- Closes the top of a cooler's fin stack, and gives a removable fan shroud its seat and its one fixing point.
- Datum: the shroud screw's axis, at the plate's underside, which rests on the fins' collars; y to the rear.
- Ten pipe legs, 6 mm diameter, pass through at x = ±22.5 and y = -17, -6.5, 4, 14.5 and 25 mm, and are soldered.
- The top fin lies 1.7 mm below the datum and has a 10 mm hole on the screw's axis. It is 90.6 mm wide and reaches from y = -26 to 42 mm.
- The shroud lies flat on the plate. On the screw's axis a 45° dimple hangs 1.5 mm down, 7.5 mm across at the bottom, with a 0.3 mm washer beneath, 7 mm across. Allow 0.2 mm more for tightening.
- An M3 clinch nut with a 4.2 mm shank goes in from below.
- Keep 8 mm screwdriver paths free at x = ±40, y = 40 mm.
- Needed: 50,000 a year.

The shroud needs a flat seat with a hollow in the middle, which suits a single stamping: 1 mm 5052-H32, pierced, embossed and blanked, then nickel plated so that it solders to the legs and collars.

The central well is 2 mm deep. That is the 1.5 mm dimple, the 0.3 mm washer and 0.2 mm for the screw to draw down, so the shroud presses on the flat plate before the dimple bottoms. The well's floor is 8.5 mm across and its sides slope at 45° like the dimple's. Where it dips through the top fin it is 9.1 mm across, inside the 10 mm hole.

A 4.2 mm hole in the floor takes the nut's shank. The leg holes are 6.2 mm, leaving 0.1 mm all round for solder. The outline is 84 mm wide, and its rear corners are cut back to y = 31 mm, clear of the screwdrivers.

The model, in CadQuery:

```python
"""Top plate. The shroud lies flat on it"""

import cadquery as cq

PIPES = 5
PIPE_HOLE = 6.2
PIPE_PITCH, LEG_PITCH = 8.5, 10.5  # in the base and in the fins: the pipes fan out to the rear
LEG_X = 22.5
FIN_FRONT = -26
REAR_Y, BULGE_Y, BULGE_ROOT_X, BULGE_X = 31, 42, 37, 22
SEAT_W, SEAT_T, WELL_D, NUT_HOLE = 84, 1, 8.5, 4.2  # top plate, with an M3 clinch nut in its well
DIMPLE_H = 1.5
DRAW_DOWN = 0.2  # the top screw springs the dimple so far before it seats in the well
RETAINER_T = 0.3
WELL_H = DIMPLE_H + RETAINER_T + DRAW_DOWN
PIPE_YS = [(k - (PIPES - 1) / 2) * PIPE_PITCH for k in range(PIPES)]
LEG_YS = [PIPE_YS[0] + k * LEG_PITCH for k in range(PIPES)]
LEGS = [(side * LEG_X, y) for side in (1, -1) for y in LEG_YS]


def both_sides(half):
    """Corners of the side at +x, followed by their mirror image."""
    return half + [(-x, y) for x, y in reversed(half)]


def well_cone(top_z):
    """The well's cone, with its wide end up at top_z."""
    return cq.Workplane(
        obj=cq.Solid.makeCone(WELL_D / 2, WELL_D / 2 + WELL_H, WELL_H, pnt=cq.Vector(0, 0, top_z - WELL_H))
    )


# The rear edge has a bulge, cut back at the corners for the screwdriver
SEAT_OUTLINE = both_sides(
    [(SEAT_W / 2, FIN_FRONT), (SEAT_W / 2, REAR_Y), (BULGE_ROOT_X, REAR_Y), (BULGE_X, BULGE_Y)]
)

plate = (
    cq.Workplane("XY")
    .polyline(SEAT_OUTLINE)
    .close()
    .extrude(SEAT_T)
    .edges("|Z and (not (<X or >X))")
    .fillet(8)
    .edges("|Z and (<X or >X)")
    .fillet(2)
    .pushPoints(LEGS)
    .circle(PIPE_HOLE / 2)
    .cutThruAll()
)

result = (
    plate.union(well_cone(0))
    .cut(well_cone(SEAT_T))
    .pushPoints([(0, 0)])
    .circle(NUT_HOLE / 2)
    .cutThruAll()
)
```
